After a hard lock, one finger has to free a pair of filter pliers by pressing a small lever inside the moving handle.

Datum: the lever's pivot, x toward the tail, y toward the other handle.
- Pivot: a 3 mm rivet across a channel 9 mm wide inside.
- The channel's floor lies about 4 mm below the pivot's level at x = -17, 7 mm below at x = 0 and 13 mm below near the tail.
- A link 5 mm thick rests on the lever from above, 13 mm ahead of the pivot and level with it. The lever must lift it by turning 16.5 degrees, while the contact rolls out to 17 mm.
- The link must bear across the lever's full width there, so that it isn't tipped sideways.
- Up to 90 N from the finger, about 48 mm behind the pivot.
- The other handle lies 17 mm above the pivot, and fingers need room between.
- Used with oily hands; 20,000 needed a year.

The lever needs a ratio near three, a narrow nose and a broad place for the finger, all in a shallow space. A channel pressed from 1.5 mm DC01 gives all of these. It is case hardened, since the link rolls on its edges, and nickel plated.

The nose reaches 17 mm ahead of the pivot and the tail 53 mm behind. With the finger at 48 mm, the ratio runs from 48/13 = 3.7 down to 48/17 = 2.8 as the contact rolls out. At 90 N the nose can push with over 250 N throughout.

The nose is pinched to 4.7 mm, so both its edges lie under the 5 mm link, and it is cut level with the pivot. At the pivot the lever is 8.6 mm wide, 0.2 mm clear of the channel on each side, with 3.2 mm holes. The tail flares to a rounded spoon, 11.4 mm wide.

The model, in CadQuery:

```python
"""Release lever."""

import math
import cadquery as cq

SMALL_HOLE = 3.2
FORM_DEPTH = 50
LEVER_SHEET, LEVER_W, LEVER_TAIL_W = 1.5, 8.6, 11.4
NOSE_X, NOSE_W = -17, 4.7  # pinched so that both walls lie wholly under the link's lobe, level with the pivot
LEVER_BACK = cq.Edge.makeSpline(
    [cq.Vector(x, y, 0) for x, y in [(-19, -3.8), (-9, -4.3), (4, -4.4), (18, -3.4), (38, -1), (55, 2.6)]]
)
LEVER_RIM, LEVER_END = [(-11, 0), (-6, 3), (1, 4.6), (15, 2.8), (32, 4.4), (42, 5.1), (49, 4.6), (54, 3.3)], (53, 2.6)
LEVER_SECTIONS = [(x, width, radius, FORM_DEPTH) for x, width, radius in [(-13, NOSE_W, 2.3), (-3, LEVER_W, 3), (9, LEVER_W, 3), (43, 13, 6.4)]]


def blend(sections, x):
    """Width, corner radius and depth at x, eased from one section to the next."""
    for (x0, *near), (x1, *far) in zip(sections, sections[1:]):
        if x <= x1:
            ease = (1 - math.cos(math.pi * max(x - x0, 0) / (x1 - x0))) / 2
            return [a + (b - a) * ease for a, b in zip(near, far)]
    return sections[-1][1:]


def trough(back, sections, wall, count=24):
    """What a channel bounds, outside (wall 0) or inside. It opens toward +y."""
    profiles = []
    for k in range(count + 1):
        point = back.positionAt(k / count)
        width, radius, depth = blend(sections, point.x)
        floor = wall / back.tangentAt(k / count).x
        profile = (
            cq.Workplane("YZ", origin=(point.x, point.y + depth / 2, 0))
            .rect(depth - 2 * floor, width - 2 * wall)
            .val()
        )
        profiles.append(profile.fillet2D(radius - wall, profile.Vertices()))
    return cq.Workplane(obj=cq.Solid.makeLoft(profiles))


def round_tail(end, width, length=150):
    """A channel's trim, seen along the press's stroke."""
    return (
        cq.Workplane("XZ", origin=(end[0], end[1], 0))
        .center(-length / 2, 0)
        .slot2D(length, width)
        .extrude(FORM_DEPTH, both=True)
    )


def lever_form(wall):
    return trough(LEVER_BACK, LEVER_SECTIONS, wall)


side_trim = (
    cq.Workplane("XY")
    .spline(LEVER_RIM)
    .lineTo(LEVER_RIM[-1][0], -LEVER_W)
    .lineTo(NOSE_X, -LEVER_W)
    .lineTo(NOSE_X, 0)
    .close()
    .extrude(LEVER_TAIL_W, both=True)
)

lever = (
    lever_form(0)
    .cut(lever_form(LEVER_SHEET))
    .intersect(side_trim)
    .intersect(round_tail(LEVER_END, LEVER_TAIL_W))
    .cut(cq.Workplane("XY").circle(SMALL_HOLE / 2).extrude(LEVER_TAIL_W, both=True))
)

result = lever
```
